This slide tensions the saw blade by pulling back the idler wheel's axle seat. It runs on a milled pad of the bow, over a window 30 mm wide. Two strips on the pad leave it a channel 39.2 mm wide and 5.1 high, open 29 mm wide on top.

Depths are below the pad, lengths from a tilt pin 6 mm thick and 28 long, 10 mm deep. The axle seat rocks on this pin. It is 20 mm wide, lies 2 mm below the pad and reaches from 7 mm behind the pin to 59 in front. An M8 tracking screw presses on it 45 mm in front; an M8 lock screw pulls on it at 10. An M10 screw, 9 mm deep, pulls the slide backward.

The slide moves 14 mm forward and 3 back; the bow's iron begins 40 mm behind the pin. The blade pulls forward with 5 kN, 45 mm deep. We have an iron foundry and need 1,200 a year.

Blade and screw pull 45 - 9 = 36 mm apart, so 5 kN tip the slide with 180 N m. A flange 105 mm long, 39 wide and 5 thick takes this between pad and strips; a shorter one would press harder on both.

Below it, a tongue 29.8 mm wide fits the window with 0.1 mm on each side. Its solid end holds 22 mm of M10 thread and stops 34 mm behind the pin, which leaves 3 mm to the bow at full take-up. In front it forks round the axle seat, with a gap of 20.2 mm.

The tracking screw bears 5 x 35 / 45 = 3.9 kN, so the pin sees the root of (5² + 3.9²) = 6.3 kN. The two cheeks are 4.8 mm thick, but the pin reaches only (28 - 20.2) / 2 = 3.9 mm into each, so that is 6300 / (2 x 3.9 x 6) = 135 MPa. I therefore choose ductile iron over grey. Sand casting gives the stepped shape, and the sliding faces are milled. The 12 mm high back gives the tracking screw its thread.

CAD program (FreeCAD, mm):

```python
"""Tension slide. The pad lies at z = 45 and the tilt pin at x = -859; x points forward, z out of the pad."""

import FreeCAD as App
import Part
from FreeCAD import Vector

FACE_W = 45
SLIDE_U = (-893, -788)
ROD_W = 36
TILT_PIN = (-859, 35)
TRACK_U, TRACK_LOCK_U = -814, -849  # 5 kN of blade pull put 3.9 kN on the tracking screw and 6.3 kN on the tilt pin
X = Vector(1, 0, 0)
Y = Vector(0, 1, 0)
Z = Vector(0, 0, 1)


def block(x0, x1, y0, y1, z0, z1, radius=0):
    """A box, with its upright edges rounded if a radius is given."""
    box = Part.makeBox(x1 - x0, y1 - y0, z1 - z0, Vector(x0, y0, z0))
    if not radius:
        return box
    upright = [e for e in box.Edges if e.BoundBox.XLength < 0.01 and e.BoundBox.YLength < 0.01]
    return box.makeFillet(radius, upright)


SLIDE_W, SLIDE_HALVES = (26, FACE_W, FACE_W + 5, FACE_W + 12), (14.9, 19.5, 14)  # tongue, flange and back
SLIDE_TONGUE, SLIDE_FORK = (SLIDE_U[0], -850, -SLIDE_HALVES[0], SLIDE_HALVES[0]), (-871, -835, -10.1, 10.1)

(low, sole, flange_top, top), (_, wide, narrow) = SLIDE_W, SLIDE_HALVES

back = block(*SLIDE_U, -narrow, narrow, sole, top)
flange = block(*SLIDE_U, -wide, wide, sole, flange_top)
tongue = block(*SLIDE_TONGUE, low, sole, 3)
fork = block(*SLIDE_FORK, low, sole, 5)

holes = [
    Part.makeCylinder(10 / 2, TILT_PIN[0] - SLIDE_U[0], Vector(SLIDE_U[0], 0, ROD_W), X),
    Part.makeCylinder(5.98 / 2, 2 * wide, Vector(TILT_PIN[0], -wide, TILT_PIN[1]), Y),
    Part.makeCylinder(8 / 2, top - sole, Vector(TRACK_U, 0, sole), Z),
    Part.makeCylinder(9 / 2, top - sole, Vector(TRACK_LOCK_U, 0, sole), Z),
]

part = back.fuse(flange).removeSplitter()
part = part.fuse(tongue.cut(fork)).removeSplitter()
for hole in holes:
    part = part.cut(hole)

result = part.removeSplitter()
Part.show(result)
```
